A palletizing robot's cast foot stands on this part, which closes the top of a 600 mm high steel pedestal and passes up to 25 kN m of tilting moment into eight posts, 80 mm square, centred at (±408, ±408), (0, ±408) and (±408, 0) from the foot's middle. The foot, 730 by 700 mm, is held by M20 x 50 screws that grip 28 mm of it at (±295, ±230) and (±230, ±295), and is located by a 16 mm pin at (-285, -285) and a pin with a 12 mm shank at (285, 285); an M8 earth screw stands at (150, 400). The foot needs a flat seat, the floor space is 1.0 m square, the hall is dusty, and 200 are needed a year.

The part has to be a flat seat and a thread for the foot, and a weldable cap for the posts. S235 plate does all three. A 900 mm square covers the posts, whose outer faces lie at 448 mm, and stays inside the floor space.

If the foot tilts about its edge, 350 mm from the middle, the most loaded screw sees about 10.5 kN. The 25 mm thickness takes the 22 mm of M20 thread that each screw has left, so these screws need no nuts inside the pedestal.

The blank is plasma-cut over thickness. Welding to eight posts pulls it out of flat, so the top is faced afterwards, and only then are the M20 holes tapped and the 16 and 12 mm pin holes reamed. That keeps the hole pattern true to the finished face. The M8 earth hole is blind: its thread is 12 mm deep, and the drill's point reaches 17 mm.

CAD program (OpenSCAD, mm):

```openscad
// Top plate.

$fn = 96;
eps = 0.01;

POINT = 140;  // angle of the drill's point: carbide

PEDESTAL = 900;
CORNER_R = 3;
TOP_T = 25;
FOOT_SCREWS = concat(corners(295, 230), corners(230, 295));
FOOT_SCREW_D = 20;
FOOT_DOWELS = [[-285, -285], [285, 285]];
DOWEL_D = 16;
DIAMOND_SHANK = 12;
BOND_X = 150;
BOND_Y = 400;

// M8 tap for the pedestal's bond
BOND_D = 8;
BOND_PITCH = 1.25;
BOND_DRILL = 6.8;
BOND_DEPTH = 12;

function corners(x, y) = [[x, y], [-x, y], [-x, -y], [x, -y]];

module through_hole(d) {
    translate([0, 0, -eps])
        cylinder(d = d, h = TOP_T + 2 * eps);
}

// A blind tapped hole, down from z = 0
module tapped_hole(d, pitch, drill, depth) {
    r = d / 2;
    core = drill / 2;
    end = depth + 3 * pitch;  // how deep the full diameter of the drill goes
    rotate_extrude()
        polygon([
            [0, eps], [r, eps], [r, -depth], [core, -depth],
            [core, -end], [0, -end - core / tan(POINT / 2)]
        ]);
}

difference() {
    linear_extrude(TOP_T)
        offset(r = CORNER_R)
            square(PEDESTAL - 2 * CORNER_R, center = true);

    for (p = FOOT_SCREWS)
        translate(p) through_hole(FOOT_SCREW_D);

    translate(FOOT_DOWELS[0]) through_hole(DOWEL_D);
    translate(FOOT_DOWELS[1]) through_hole(DIAMOND_SHANK);

    translate([BOND_X, BOND_Y, TOP_T])
        tapped_hole(BOND_D, BOND_PITCH, BOND_DRILL, BOND_DEPTH);
}
```
